A plate that rises and falls has jacks, cams and a belt beneath it. This cover closes its right side, moves with it, and must let a fixed lever shaft through.

- Two corner posts, 66 high, hang from the plate. Each is rebated 3 deep, and the rebates' shoulders are 367 apart. The cover's outer face should lie flush with the posts.
- M3 threads in the posts: 355 apart lengthwise, 10 from top and bottom.
- Lever shaft: 12 mm, crossing the cover at right angles, 148.5 behind its middle. With the plate at its reference height the axis is 1 above the posts' feet. From there the plate goes 5 down and up to 43 up.
- Lever: its hub, 36 across, sits on the shaft 1.5 outside the cover. With the lever down, its rod runs forward from the hub, level with the shaft.
- Screw heads must not stand proud.
- It comes off for greasing. 60 a year.

The rebate asks for 3 mm sheet, and the screws agree: an M3 countersink is 1.9 deep, so 1.1 mm of metal stays under the head. I take 5052-H32, cut by laser and left flat. The cut is 366.6 × 65.8, which leaves a 0.2 gap at both ends and under the plate. Four countersinks match the posts.

The shaft can't have a closed hole. When the plate rises, the cover lifts right off the shaft and later comes down over it again. So there is a slot, open at the lower edge, 14 wide for 1 mm on either side, with a round top.

Its height follows from the lowest position. There the shaft's axis is 6 above the cover's lower edge and its top is at 12. A slot 16 high leaves 4 mm. The cover can't drop into place, as the plate lies right above it: it goes on and off sideways. In assembly that is done before the hub is fitted. Later the hub is in the way, for at the reference height its top is 1 + 18 = 19 above the cover's lower edge. So for greasing, the plate is set 25 up with the lever down, and the cover passes 6 above the hub.

The model, in build123d:

```python
"""Right skirt, the cover, drawn flat as seen from outside: x runs to the rear from its middle, y up from half the posts' height."""

from build123d import *

SIDES = (1, -1)  # right, then left
CLEARANCE = {2: 2.4, 2.5: 2.9, 3: 3.4, 4: 4.5, 5: 5.5, 6: 6.6}
SUNK_HEAD = 2.24  # ISO 10642, times the thread
SHEET_T, SEAM = 3, 0.2  # the skirt's thickness, and the gap at its ends and top
SHEET_SCREW_EDGE = 10  # from the top and bottom of the posts
PLATEN_FRONT = -216
PLATEN_BACK = 167
PLATEN_D, PLATEN_Y = PLATEN_BACK - PLATEN_FRONT, (PLATEN_BACK + PLATEN_FRONT) / 2
SKIRT_H = 66
SKIRT_FACE = 8
SKIRT_SCREW = 14
SKIRT_SLOT = 16
SHAFT_Y = 124
SHAFT_D = 12


def slab(x0, x1, y0, y1, z0, z1, mode=Mode.ADD):
    with Locations((x0, y0, z0)):
        Box(x1 - x0, y1 - y0, z1 - z0, align=Align.MIN, mode=mode)


def rod(d, z0, z1, mode=Mode.ADD):
    with Locations((0, 0, (z0 + z1) / 2)):
        Cylinder(d / 2, z1 - z0, mode=mode)


def drilled(d, depth, places):
    with Locations(*places):
        rod(d, -depth, 0, Mode.SUBTRACT)


def countersunk(m, depth, places):
    drilled(CLEARANCE[m], depth, places)
    with Locations(*places):
        Cone(m / 2, SUNK_HEAD * m / 2, (SUNK_HEAD - 1) * m / 2, align=(Align.CENTER, Align.CENTER, Align.MAX), mode=Mode.SUBTRACT)


def skirt_screws(x):
    return [Pos(x, way * (SKIRT_H / 2 - SHEET_SCREW_EDGE)) for way in SIDES]


def side_skirt_screws():
    return [place for side in SIDES for place in skirt_screws(side * (PLATEN_D / 2 - SKIRT_SCREW))]


def skirt_sheet(x0, x1, screws):
    """A skirt, its outer face on z = 0."""
    slab(x0, x1, -SKIRT_H / 2, SKIRT_H / 2 - SEAM, -SHEET_T, 0)
    countersunk(3, SHEET_T, screws)


def make_left_skirt():
    half = PLATEN_D / 2 - SKIRT_FACE - SEAM
    with BuildPart() as skirt:
        skirt_sheet(-half, half, side_skirt_screws())
    return skirt.part


plain = make_left_skirt()
with BuildPart() as skirt:
    add(plain)
    with BuildSketch():  # slot for the lever shaft
        with Locations((SHAFT_Y - PLATEN_Y, -SKIRT_H / 2)):
            SlotOverall(2 * SKIRT_SLOT, SHAFT_D + 2, rotation=90)
    extrude(amount=-SHEET_T, mode=Mode.SUBTRACT)

result = skirt.part
```
